A driverless warehouse truck has a steel skirt round its nose, with a flat bumper strip lying in front of it. This part holds the strip's front to the skirt.

- The skirt is a flat, upright steel wall here, 6 mm thick. Its lower edge is 65 mm above the floor.
- The strip is 6 mm thick, and its underside lies 77 mm above the floor. It reaches from 1 to 50 mm out from the skirt's face, and is fixed from above by an M5 x 12 screw, 15 mm out from that face.
- A soft rubber edge begins about 40 mm out from the skirt. Stay clear of it, and don't reach below the skirt.
- Someone may step on the strip: take 800 N at one fixing.
- Dry indoor use.
- 400 a year, two per truck.

The strip needs a small shelf with a thread in it, so I make a flat tab: 27 x 40 mm, laser-cut from 6 mm S235 and welded to the skirt by its long edge. Its top lies at 77 mm, where the strip rests, and its underside at 71, above the skirt's edge.

The M5 thread goes straight through. The screw is 12 long and the strip takes 6, so the other 6 fill the tab's full thickness. With the hole 15 mm from the skirt, 12 mm of plate remain beyond its centre, and the tab ends 13 short of the rubber edge.

The strip runs on past the tab and is screwed down to it, so a foot on the strip's outer edge bends the root with 800 × 50 = 40,000 N mm. The corners are rounded to 2 mm, which leaves a section of 36 x 6 at the skirt, so the stress is 185 MPa; S235 yields at 235.

There is no room for a bead on top of the tab: the strip begins 1 mm from the skirt, and the bead would hold it up. A bead below alone won't do, as a foot would open it from its root. So the tab's upper edge at the skirt is ground to a bevel of 3 mm at 45° after cutting. The weld in it is ground flush, and a 3 mm fillet goes underneath. The upper weld then carries about 40,000 / 4.5 = 8,900 N on 36 x 3 mm, or 82 MPa.

The part in CadQuery (millimetres):

```python
"""Bumper tab. The origin is the screw's hole in the top face; x runs out from the skirt, which is at x = -15, and z points down."""

import cadquery as cq

BUMPER_T = 6

# bevel for the upper weld, 3 at 45 degrees
bevel = (
    cq.Workplane("XZ")
    .polyline([(-16, -1), (-11, -1), (-16, 4)])
    .close()
    .extrude(21, both=True)
)

result = (
    cq.Workplane("XY")
    .moveTo(-1.5, 0)
    .rect(27, 40)
    .extrude(BUMPER_T)
    .edges("|Z")
    .fillet(2)
    .faces(">Z")
    .workplane(origin=(0, 0, 0))
    .hole(5)
    .cut(bevel)
)
```
